A sewing head sits in an opening of a cloth table. A removable cover must close the gap in front of it, and lift out when the machine is threaded.

Datum: the opening's front left corner, x to the right, y to the rear.

- The opening is 312 mm wide, with front corners of radius 10 mm.
- A ledge 12 mm wide lies 3 mm below the table's top, along the front and both sides. It ends at y = 98 on the left and y = 122 on the right.
- The head's plates begin at y = 100 up to x = 173, and at y = 129 to the right of that. From x = 173 to 262 its casing also reaches forward to y = 107, 4 mm below the table's top. The head moves on rubber mounts, so keep 1 mm off it.
- Cloth slides across, so the top must be flush and smooth.
- A hand may press with 50 N at mid-span.
- No tools to remove it. 60 a year.

Cloth runs over this cover all day, so it is polished stainless steel, cut by laser as one flat plate.

The ledge lies 3 mm down, so a 3 mm plate is flush with no packing. It is also stiff enough: taken as a strip 98.5 mm wide over the 288 mm between the side ledges, it bends about 0.6 mm under 50 N. At half the thickness it would bend eight times as much, and the cloth would catch on the head's edge.

The outline follows the opening with 0.5 mm of play and is drawn 1 mm from the head. On the right a tongue reaches back to y = 128, so the plate closes the area over the loopers too. At full thickness it would pass only 1 mm above the casing, though, and the 0.6 mm that a hand bends it would leave 0.4 mm. So the tongue's underside is milled 1 mm deep behind y = 105, from x = 174 to 264: 2 mm less 0.6 mm leaves 1.4 mm, and the strip that carries the hand keeps its thickness.

It simply rests in place. With nothing to hold it, though, it could slide back until it touches the head, and the 1 mm would be lost. So it has two 4.2 mm holes at y = 6, x = 40 and x = 270, which drop over pins in the front ledge. The table's designer is asked for these pins, 4 mm thick and 12 mm long, glued 9.5 mm deep so that they stand 2.5 mm high. The pins' holes are drilled through the cover's, and the pins glued, with the cover pushed into the opening's front right corner. It then lies 1.5 mm from the head, can stray 0.25 mm at most, at the tongue's corners, which leaves 1.25 mm, and still lifts out by hand. An 18 mm hole near the right end lets a finger lift it out.

The model, in build123d:

```python
"""Table insert. The opening's front left corner is at x = 168, y = 15; z = 0 is the ledge."""

from build123d import *

UP = (0, 0, 1)
RIGHT = (1, 0, 0)
BACK = (0, 1, 0)
CUT = Mode.SUBTRACT


def facing(point, way, side=None):
    """A place at point whose z axis points along way."""
    return Location(Plane(point, x_dir=side, z_dir=way))


NOTCH_X, NOTCH_Y, NOTCH_R = (168, 480), 113, 10
INSERT_Y = 15
INSERT_T = 3
INSERT_GAP = 0.5
FINGER_HOLE = 18
TONGUE_X, TONGUE_Y = 342, 143
RELIEF_X, RELIEF_Y, RELIEF_T = 432, 120, 1  # milled under the tongue, to clear the head's casing
PIN_HOLE, PINS = 4.2, [(208, 21), (438, 21)]  # 4 mm pins in the front ledge keep the insert off the head
PLANES = {"x": lambda at: Plane.YZ.offset(at), "y": lambda at: Plane.XZ.offset(-at), "z": lambda at: Plane.XY.offset(at)}
AXES = {"x": RIGHT, "y": BACK, "z": UP}
STANDING = (Align.CENTER, Align.CENTER, Align.MIN)


def outline(plane, corners):
    """A sketch through corners (u, v), or (u, v, radius) where one is rounded."""
    with BuildSketch(plane) as sketch:
        Polygon(*[corner[:2] for corner in corners], align=None)
        for u, v, radius in (corner for corner in corners if len(corner) > 2 and corner[2]):
            fillet(sketch.vertices().sort_by_distance((u, v, 0))[0], radius)
    return sketch.sketch


def slab(axis, span, corners, mode=Mode.ADD):
    """An outline extruded along x, y or z over span."""
    extrude(outline(PLANES[axis](span[0]), corners), amount=span[1] - span[0], dir=AXES[axis], mode=mode)


def rod(axis, span, d, *centres, mode=Mode.ADD):
    """Cylinders along x, y or z over span."""
    plane = PLANES[axis](min(span))
    with Locations(*[facing(plane.from_local_coords(centre), AXES[axis]) for centre in centres or [(0, 0)]]):
        Cylinder(d / 2, abs(span[1] - span[0]), align=STANDING, mode=mode)


def bore(axis, span, d, *centres):
    rod(axis, span, d, *centres, mode=CUT)


left, right, front, back = NOTCH_X[0] + INSERT_GAP, NOTCH_X[1] - INSERT_GAP, INSERT_Y + INSERT_GAP, NOTCH_Y + 1
with BuildPart() as part:
    slab("z", (0, INSERT_T), [(left, front, NOTCH_R), (right, front, NOTCH_R), (right, TONGUE_Y, 2), (TONGUE_X, TONGUE_Y, 3), (TONGUE_X, back, 5), (left, back, 2)])
    slab("z", (0, RELIEF_T), [(TONGUE_X - 1, RELIEF_Y), (RELIEF_X, RELIEF_Y, 3), (RELIEF_X, TONGUE_Y + 1), (TONGUE_X - 1, TONGUE_Y + 1)], CUT)
    bore("z", (0, INSERT_T), FINGER_HOLE, (right - 35, front + 30))
    bore("z", (0, INSERT_T), PIN_HOLE, *PINS)

result = part.part
```
